This plate closes the rear of a servo motor's housing and carries bearing, brake and encoder on one axis. Zero is its joint with the housing, rearward positive; angles run anticlockwise from the right, seen from the rear.

- Housing: bore 45.5; M2.5 threads, 51 circle, 57/123/237/303 degrees.
- Outline as the housing's: 50 mm square, corners cut by 9, with 10 mm flutes that clear the M5 mounting screws: 63 circle, 45/135/225/315.
- Cover: joint at 6, bore 43.5; M2.5 screws, 51 circle, 33/147/213/327.
- Dowel 2 mm through both joints: 49.2 circle, 45.
- Brake: back face at -3, centring rim 35 mm; M3 threads, 30 circle, 100/220/340.
- Bearing 22 x 7, 1.5 to 8.5, clamped from the front by an M24 x 0.75 ring at 1.3 kN. Axial load 140 N rearward.
- Encoder: seat at 10, spigot 19.56; M3 screws, 35 circle, 15/195. Earth screw M3, same circle, 172; the protective earth runs from it through both joint faces to housing and cover.
- Sockets 4.4 mm wide at radius 17: 16.4 long at 60, 6.4 long at 135.
- Guard peg 1.4 x 1.5 from the front: radius 20.4, 97.5.

Splash-proof, up to 115 °C, 2,000 a year.

Five centring diameters decide how this is made. Brake recess, bearing seat, encoder bore and both pilots are turned from 6061 bar in one chucking, so none depends on a second clamping. Outline, slots and holes are milled, and the outside is painted. The joint faces and the earth screw's seat stay bare, since they carry the protective earth.

The bore steps down from the front: recess 35.04 mm, thread M24 x 0.75, seat 22.01, then 19.6. The last step leaves a 1.2 mm shoulder that takes the clamping force and the 140 N on the outer ring, and the same 19.6 mm bore centres the encoder. A relief between thread and seat gives the threading tool its run-out.

Each pilot is 4 mm long with an O-ring groove. The housing screws' heads sink 3 mm into the plate, below the cover joint. The brake screws enter from the rear in 3.5 mm counterbores, so their heads stay under the encoder. The dowel hole goes right through, so one pin aligns both joints.

CAD program (CadQuery, mm):

```python
"""Rear shield. The solid's zero is its joint with the housing; sizes that end in _Y count from the motor's mounting face, 103 mm in front of it."""

import cadquery as cq
from math import cos, hypot, radians, sin, tan

MOUNT_PCD = 63
MOUNT_ANGLES = (45, 135, 225, 315)
SCREW_PCD = 51
EDGE, LEAD_IN = 0.3, 0.5
PITCH = {2.5: 0.45, 3: 0.5, 4: 0.7}
CLEARANCE = {2.5: 2.9, 3: 3.4, 4: 4.3}
COUNTERBORE = {2.5: 5, 3: 6}
DRILL_POINT, DRILL_PAST = 140, 1.6  # point angle; pitches drilled past a thread
REAR_BEARING, REAR_BEARING_Y = (8, 22, 7, 11.6, 18.6, 4), 104.5  # 608-2RS, fixed
BEARING_PLAY = 0.01
BODY_W, BODY_CORNER, BODY_BLEND = 50, 9, 2
FLUTE_D, FLUTE_BLEND = 10, 1  # takes an ISO 7089 washer M5
SHIELD_Y = 103
SMALL_REGISTER, LARGE_REGISTER, PILOT_L, PILOT_PLAY = 43.5, 45.5, 4, 0.04
SEAL_DEPTH = 0.75
SEAL_W = 1.4
SEAL_AT = 2
DECK_THREAD = 7
DOWEL_D = 2
DOWEL_PCD = 49.2
DOWEL_ANGLE = 45
PEG_HOLE = 1.5
PEG_L = 1.5
COVER_Y = 109
SHIELD_T = COVER_Y - SHIELD_Y
FACE_Y, DECK_Y = SHIELD_Y - PILOT_L, COVER_Y + PILOT_L
BRAKE_SEAT_Y = FACE_Y + 1  # the floor of the recess that centres the brake
SHIELD_BORE, SHIELD_ANGLES, REAR_SEAT = 19.6, (57, 123, 237, 303), 3
INNER_PCD, BRAKE_ANGLES, BRAKE_SEAT = 30, (100, 220, 340), 3.5
DECK_PCD, ENCODER_ANGLES, EARTH_ANGLE = 35, (15, 195), 172
CAP_THREAD = 24
CAP_RELIEF_D = 24.3
CAP_RELIEF_W = 1.5
CAP_GAP = 0.3  # the cap stays clear of the brake in front and of the shield behind
CAP_RELIEF = (REAR_BEARING_Y + CAP_GAP - CAP_RELIEF_W, REAR_BEARING_Y + CAP_GAP)
BRAKE_RING_D = 35
POWER_ROW = (5, 3)
PTC_ROW = (2, 2)
POWER_ANGLE = 60
SIGNAL_ANGLE = 135
WAY_AT = 17
WAY_W = 4.4
GUARD_PEG_PCD, GUARD_PEG_ANGLE = 40.8, 97.5
REAR_BEARING_END = REAR_BEARING_Y + REAR_BEARING[2]
COVER_ANGLES = (33, 147, 213, 327)


def polar(pcd, angle):
    return (pcd / 2 * cos(radians(angle)), pcd / 2 * sin(radians(angle)))


def pattern(pcd, angles):
    return [polar(pcd, angle) for angle in angles]


MOUNT_HOLES = pattern(MOUNT_PCD, MOUNT_ANGLES)
SHIELD_SCREWS = pattern(SCREW_PCD, SHIELD_ANGLES)
COVER_SCREWS = pattern(SCREW_PCD, COVER_ANGLES)
BRAKE_SCREWS = pattern(INNER_PCD, BRAKE_ANGLES)
ENCODER_SCREWS = pattern(DECK_PCD, ENCODER_ANGLES)
LEAD_WAYS = [(POWER_ANGLE, POWER_ROW), (SIGNAL_ANGLE, PTC_ROW)]
GUARD_PEG = polar(GUARD_PEG_PCD, GUARD_PEG_ANGLE)
EARTH_SCREW = polar(DECK_PCD, EARTH_ANGLE)
DOWEL = polar(DOWEL_PCD, DOWEL_ANGLE)


def turned(points):
    """A round piece, from the (diameter, z) corners of its half section."""
    return (
        cq.Workplane("XZ")
        .polyline([(d / 2, z) for d, z in points])
        .close()
        .revolve(360, (0, 0, 0), (0, 1, 0))
    )


def point_length(d):
    return d / 2 / tan(radians(DRILL_POINT / 2))


def blind_hole(d, depth):
    """A drilled hole that runs from the origin toward -z."""
    return turned([(0, 0), (d, 0), (d, -depth), (0, -depth - point_length(d))])


def tapped_hole(d, depth):
    """A blind thread with its core hole, from the origin toward -z."""
    core, drilled = d - PITCH[d], depth + DRILL_PAST * PITCH[d]
    return turned([(0, 0), (d, 0), (d, -depth), (core, -depth), (core, -drilled),
                   (0, -drilled - point_length(core))])


def seal_groove(middle):
    """The two flanks of an O-ring groove."""
    return middle - SEAL_W / 2, middle + SEAL_W / 2


def pilot(register, root, way):
    """Corners of a pilot with its O-ring groove, from the root to the tip."""
    d, groove = register - PILOT_PLAY, register - 2 * SEAL_DEPTH
    near, far = seal_groove(SEAL_AT)
    corners = [(d, 0), (d, near), (groove, near), (groove, far), (d, far), (d, PILOT_L - EDGE), (d - 2 * EDGE, PILOT_L)]
    return [(size, root + way * z) for size, z in corners]


def body(length):
    """A length of the outline of housing and shield."""
    flutes = cq.Workplane("XY").pushPoints(MOUNT_HOLES).circle(FLUTE_D / 2).extrude(length)
    return (
        cq.Workplane("XY")
        .rect(BODY_W, BODY_W)
        .extrude(length)
        .edges("|Z")
        .chamfer(BODY_CORNER)
        .edges("|Z")
        .fillet(BODY_BLEND)
        .cut(flutes)
        .edges("|Z")
        .filter(lambda e: any(hypot(e.Center().x - x, e.Center().y - y) < FLUTE_D / 2 + 0.01 for x, y in MOUNT_HOLES))
        .fillet(FLUTE_BLEND)
    )


def shield_bore(thread=CAP_THREAD):
    """Corners of the shield's bore from front to rear: brake recess, cap thread and its relief, bearing seat, encoder bore."""
    recess, seat = BRAKE_RING_D + PILOT_PLAY, REAR_BEARING[1] + BEARING_PLAY
    corners = [(recess + 2 * EDGE, FACE_Y), (recess, FACE_Y + EDGE), (recess, BRAKE_SEAT_Y), (CAP_RELIEF_D, BRAKE_SEAT_Y),
               (thread, BRAKE_SEAT_Y + (CAP_RELIEF_D - thread) / 2), (thread, CAP_RELIEF[0]),
               (CAP_RELIEF_D, CAP_RELIEF[0]), (CAP_RELIEF_D, CAP_RELIEF[1]), (seat + 2 * EDGE, CAP_RELIEF[1]),
               (seat, CAP_RELIEF[1] + EDGE), (seat, REAR_BEARING_END), (SHIELD_BORE, REAR_BEARING_END),
               (SHIELD_BORE, DECK_Y - EDGE), (SHIELD_BORE + 2 * EDGE, DECK_Y)]
    return [(d, y - SHIELD_Y) for d, y in corners]


deck = DECK_Y - SHIELD_Y
peg_hole, deck_thread = blind_hole(PEG_HOLE, PEG_L + LEAD_IN), tapped_hole(3, DECK_THREAD)

shield = (
    body(SHIELD_T)
    .union(turned([(0, 0), *pilot(LARGE_REGISTER, 0, -1), (0, -PILOT_L)]))
    .union(turned([(0, SHIELD_T), *pilot(SMALL_REGISTER, SHIELD_T, 1), (0, deck)]))
    .cut(turned([(0, -PILOT_L), *shield_bore(), (0, deck)]))
)

shield = (
    shield.copyWorkplane(cq.Workplane("XY", origin=(0, 0, SHIELD_T)))
    .pushPoints(SHIELD_SCREWS)
    .cboreHole(CLEARANCE[2.5], COUNTERBORE[2.5], REAR_SEAT)
    .pushPoints(COVER_SCREWS)
    .hole(2.5)
    .pushPoints([DOWEL])
    .hole(DOWEL_D)
)
shield = (
    shield.copyWorkplane(cq.Workplane("XY", origin=(0, 0, deck)))
    .pushPoints(BRAKE_SCREWS)
    .cboreHole(CLEARANCE[3], COUNTERBORE[3], BRAKE_SEAT)
)

for angle, (count, pitch) in LEAD_WAYS:
    way = (
        cq.Workplane("XY")
        .transformed(rotate=(0, 0, angle))
        .center(WAY_AT, 0)
        .slot2D((count - 1) * pitch + WAY_W, WAY_W, 90)
        .extrude(deck, both=True)
    )
    shield = shield.cut(way)

shield = shield.cut(peg_hole.rotate((0, 0, 0), (1, 0, 0), 180).translate((*GUARD_PEG, -PILOT_L)))
for x, y in [*ENCODER_SCREWS, EARTH_SCREW]:
    shield = shield.cut(deck_thread.translate((x, y, deck)))

result = shield
```
